Each levelling rod of a handling robot ends in a ball joint. This pin holds the ball against its support, and the rod swings about it. One pin must suit all four places.

The stack, measured from the ball's free face:

- 0 to 16 mm: the ball, bore 12 mm, end faces 15 mm across.
- 16 to 41 mm: a steel spacer, bore 12.02 mm with a 0.5 mm lead-in, seated in the support.
- Three places: a plate that ends at 47 mm, with a 12.2 mm hole, then an M10 locking nut 11.4 mm high. One of them is assembled the other way round, with the nut on the ball.
- The fourth place: a casting with a 12.2 mm hole to 45 mm, then an M10 thread to 71 mm.

The rod pulls across the pin with up to 6.3 kN when the arm hits a stop, and the pin must stay straight. 1,200 a year.

The pin is a cantilever. The load acts at the ball's middle, 8.5 mm from where the spacer's bore takes hold. 6,300 × 8.5 / 169 mm³ = 317 MPa, which would bend mild steel. Heat-treated 42CrMo4 bar carries it with a margin of more than two, and it is turned in that state.

The shank is 11.98 mm, a close sliding fit in ball and spacer. It ends at 44.5 mm, just short of the casting's thread at 45, so the same pin clamps up in both kinds of support. After a relief, the M10 thread runs from 47 to 63.5 mm. That is enough to pass right through the locking nut, and it gives about 15 mm of thread in the casting.

The head is 18 mm across and covers the ball's 15 mm face. It is 7 mm high, with a 6 mm hexagon socket. Put in the other way round, the shank still fills 13.5 mm of the ball.

The part in FreeCAD (millimetres):

```python
"""Rod pin."""

import math
import FreeCAD as App
import Part
from FreeCAD import Vector

LEAD = 0.5  # lead-in chamfers
PLATE = 15  # thickness of the plate in three of the four places
EYE = {"bore": 12, "width": 16}  # ISO 12240-4, series K
SPACER_L = 16
PIN_HEAD = (18, 7)
PIN_KEY = 6
PIN_THREAD = 10
PIN_THREAD_L = 17


def turned(profile):
    """Revolves (radius, height) corners about the Z axis."""
    points = [Vector(r, 0, z) for r, z in profile]
    half = Part.Face(Part.makePolygon(points + points[:1]))
    return half.revolve(Vector(0, 0, 0), Vector(0, 0, 1), 360)


PIN_GRIP = EYE["width"] + SPACER_L + PLATE - 2.5
PIN_END = PIN_GRIP + PIN_THREAD_L + 2
PIN_R = (EYE["bore"] - 0.02) / 2
PIN_PROFILE = [(0, -PIN_HEAD[1]), (PIN_HEAD[0] / 2 - 1.5, -PIN_HEAD[1]), (PIN_HEAD[0] / 2, 1.5 - PIN_HEAD[1]), (PIN_HEAD[0] / 2, 0), (PIN_R, 0), (PIN_R, PIN_GRIP - LEAD), (PIN_R - LEAD, PIN_GRIP),
               (PIN_THREAD / 2 - 1, PIN_GRIP), (PIN_THREAD / 2 - 1, PIN_GRIP + 2.5), (PIN_THREAD / 2, PIN_GRIP + 2.5), (PIN_THREAD / 2, PIN_END - 1), (PIN_THREAD / 2 - 1, PIN_END), (0, PIN_END)]
PIN_CUTS = {"socket": Part.makeCylinder(PIN_KEY / 2, 5.5, Vector(0, 0, -PIN_HEAD[1]))}
PIN_SOCKET = 4.5


def hexagon(across, z):
    radius = across / 2 / math.cos(math.pi / 6)
    corners = [Vector(radius * math.cos(i * math.pi / 3), radius * math.sin(i * math.pi / 3), z) for i in range(6)]
    return Part.Face(Part.makePolygon(corners + corners[:1]))


pin = turned(PIN_PROFILE)
pin = pin.cut(PIN_CUTS["socket"])
pin = pin.cut(hexagon(PIN_KEY + 0.1, -PIN_HEAD[1]).extrude(Vector(0, 0, PIN_SOCKET)))

result = pin
Part.show(result)
```
